A rolling warehouse ladder needs two side members, 2,000 a year, each standing on a rubber foot, whose 8 mm floor and the 4 mm flange of the tube's plug take up the lowest 12 mm, and carrying the ends of four treads and a platform. Measured from the ladder's front line and the floor, the first of these treads has its nose 213 mm back and 508 mm up, the others follow every 213 mm back and 254 mm up, and the platform lies level at 1,524 mm from 1,066 to 1,599 mm back; a handrail's foot bolts on with two M8 bolts at 86 and 139 mm up, and a rear leg holds the member up 1,586 mm back. A climber in mid-flight puts 780 N on it, and it must survive four times that with the help of a flat bar that runs parallel to the flight, 142 mm behind the line of the noses.

The member has to be a leg, a flight and a platform edge. One S355 square tube, 25.4 mm with a 2.1 mm wall, does all three with two bends and no joint where it is bent hardest. It rises upright from the foot, turns to 50 degrees just below the first rise, and levels out under the platform. Its front face runs through the tread noses, and its top is flush with the platform.

At mid-flight 780 N x 1,573 / 4 gives 307 N m, or 233 MPa on a section modulus of about 1,315 mm³. At four times the load the tube can't do it alone, so it relies on the parallel bar.

Both bends have the same 88.9 mm radius, three and a half tube widths, so one set of rotary-draw tools makes them. The two 9 mm holes go through the sides of the upright leg, the upper one 78 mm below the start of the bend.

The model, in CadQuery:

```python
"""Stringer, drawn in side view: x runs back from the ladder's front line, y up from the floor."""

from math import cos, radians, sin, tan
import cadquery as cq

TUBE, WALL, TUBE_R = 25.4, 2.1, 3.2  # 1 in square tube
HALF = TUBE / 2
BEND_R = 88.9
M8_HOLE = 9
STEPS, RISE, SLOPE = 6, 254, 50
RUN = RISE / tan(radians(SLOPE))
TREAD_D = 177.8
PANELS = 3
DECK = ((STEPS - 1) * RUN, STEPS * RISE)  # nose of the platform
BACK = DECK[0] + PANELS * TREAD_D
CAP_FLOOR = 8
PLUG_FLANGE = 4
FOOT = (HALF, CAP_FLOOR + PLUG_FLANGE)
KNEE = (HALF, RISE - HALF * tan(radians(45 - SLOPE / 2)))
BROW = (DECK[0] + HALF * tan(radians(SLOPE / 2)), DECK[1] - HALF)
FOOT_BOLTS = [(HALF, 86), (HALF, 139)]

# distance from each corner of the path to the ends of its bend
KNEE_T = BEND_R * tan(radians(45 - SLOPE / 2))
BROW_T = BEND_R * tan(radians(SLOPE / 2))
UP = (cos(radians(SLOPE)), sin(radians(SLOPE)))

centre = (
    cq.Workplane("XY")
    .moveTo(*FOOT)
    .lineTo(KNEE[0], KNEE[1] - KNEE_T)
    .tangentArcPoint((KNEE[0] + KNEE_T * UP[0], KNEE[1] + KNEE_T * UP[1]), relative=False)
    .lineTo(BROW[0] - BROW_T * UP[0], BROW[1] - BROW_T * UP[1])
    .tangentArcPoint((BROW[0] + BROW_T, BROW[1]), relative=False)
    .lineTo(BACK, BROW[1])
    .wire()
)


def square_bar(size, radius):
    section = cq.Sketch().rect(size, size).vertices().fillet(radius).reset()
    plane = cq.Plane(origin=(FOOT[0], FOOT[1], 0), xDir=(1, 0, 0), normal=(0, 1, 0))
    return cq.Workplane(plane).placeSketch(section).sweep(centre)


bolt_holes = (
    cq.Workplane("XY")
    .pushPoints(FOOT_BOLTS)
    .circle(M8_HOLE / 2)
    .extrude(TUBE, both=True)
)

result = (
    square_bar(TUBE, TUBE_R)
    .cut(square_bar(TUBE - 2 * WALL, TUBE_R - WALL))
    .cut(bolt_holes)
)
```
